Two trim keys sit on a toy remote, one above and one below the power key, and nudge the craft forward or back. One part must serve both places, turned by 180°. By touch alone, the user should know which long side faces the power key.

Coordinates start at the key's centre on the face, with −y toward the power key and z outward, in mm.

- The opening is a pointed oval with softened ends, 10.4 × 4.1, through a wall from z 0 to z −1.9.
- The power key's hidden edge lies at y −3.4.
- Behind the opening, a switch button of Ø3.5 has its top at z −4.2. It travels 0.25 at 1.6 N and returns by itself.

The key is put in from behind, has to stay in, and may not rest its switch closed. Yearly need: 200,000.

An oval of 10 × 3.7 mm fills the opening with 0.2 mm to spare all round. Being long, it cannot turn once it is in, so its marked side stays where it was put. But the oval also goes in the wrong way round, and nothing in its shape prevents that. Once the switches hold the keys in, and before the remote is closed, check from the front that both keys have their mark toward the power key.

That mark is a shallow spherical hollow in the top, which cuts 0.4 mm deep into the edge toward the power key and fades out before the middle. The top stands 0.5 mm above the face, so the hollow's lowest point is still about 0.1 mm above it when the key is at rest.

Behind the wall a flange widens the oval by 0.7 mm all round. It ends at y −2.55 and leaves 0.85 mm to the power key. It sits 0.3 mm below the wall, so it holds the key in without loading the switch. A round pad carries the push from the flange to the button, and a blind 1.6 mm hole in it prevents a sink mark above.

ABS, injection moulded: flange and pad form on one side of the tool, and the hollow on the other.

CAD program (CadQuery, mm):

```python
"""Pitch trim key."""

import math
import cadquery as cq

WALL = 0.9  # the thinnest that fills
REMOTE_WALL = WALL
PANEL_T = 1.0
RADIO_TOP = -17.2
KEY_PROUD = 0.5
KEY_FLANGE = 0.7
KEY_STOP, KEY_FLOAT = -PANEL_T - REMOTE_WALL, 0.3  # the inner face that keeps the keys in, and their flanges' play under it, so that none presses its switch
PITCH_TRIM_SIZE = (10, 3.7)
SWITCH_H = 13
BUTTON_D = 3.5
FACE_BUTTON = RADIO_TOP + SWITCH_H
FACE_CORES = [(0, 1.6, KEY_PROUD - 2.1)]


def post(x, y, z0, z1, d, draft=1.0):
    """A round post from z0, where it is d across, growing by its draft toward z1."""
    grown = d + 2 * abs(z1 - z0) * math.tan(math.radians(draft))
    return cq.Workplane(
        obj=cq.Solid.makeCone(d / 2, grown / 2, abs(z1 - z0), cq.Vector(x, y, z0), cq.Vector(0, 0, z1 - z0))
    )


def key_shape(grow):
    """The outline of a key, grown all round."""
    # a pointed oval with softened ends
    length, width = PITCH_TRIM_SIZE
    radius = (0.56 * length) ** 2 / width + width / 4
    tip = math.sqrt((radius + grow) ** 2 - (radius - width / 2) ** 2)
    return (
        cq.Sketch()
        .arc((-tip, 0), (0, -(width / 2 + grow)), (tip, 0))
        .arc((tip, 0), (0, width / 2 + grow), (-tip, 0))
        .assemble()
        .vertices()
        .fillet(0.2 * width + grow)
        .reset()
    )


def prism(*rows):
    """A solid through rows (z, grow) of that outline."""
    outlines = [key_shape(grow).moved(cq.Location(cq.Vector(0, 0, z))) for z, grow in rows]
    return cq.Workplane("XY").placeSketch(*outlines).loft(ruled=True)


def key(top, stop, button, cores):
    """A cap up to top, and a flange under stop that lies on a switch's button, by a pad where the button ends lower."""
    shoulder = stop - KEY_FLOAT
    cap = prism((shoulder, 0.02), (top - 0.25, -0.03), (top, -0.28))
    cap = cap.union(prism((shoulder, KEY_FLANGE), (shoulder - 1, KEY_FLANGE - 0.03)))
    if button < shoulder - 1:
        cap = cap.union(post(0, 0, shoulder - 1, button, BUTTON_D + 0.5, -1))
    for x, d, end in cores:
        cap = cap.cut(post(x, 0, end, button - 1, d))
    return cap


y, radius, depth = (-PITCH_TRIM_SIZE[1] / 2 - 1.9, 6, 0.7)
dish = cq.Workplane(
    cq.Plane(origin=(0, y, KEY_PROUD + radius - depth), xDir=(0, 0, 1), normal=(1, 0, 0))
).sphere(radius)

result = key(KEY_PROUD, KEY_STOP, FACE_BUTTON, FACE_CORES).cut(dish)
```
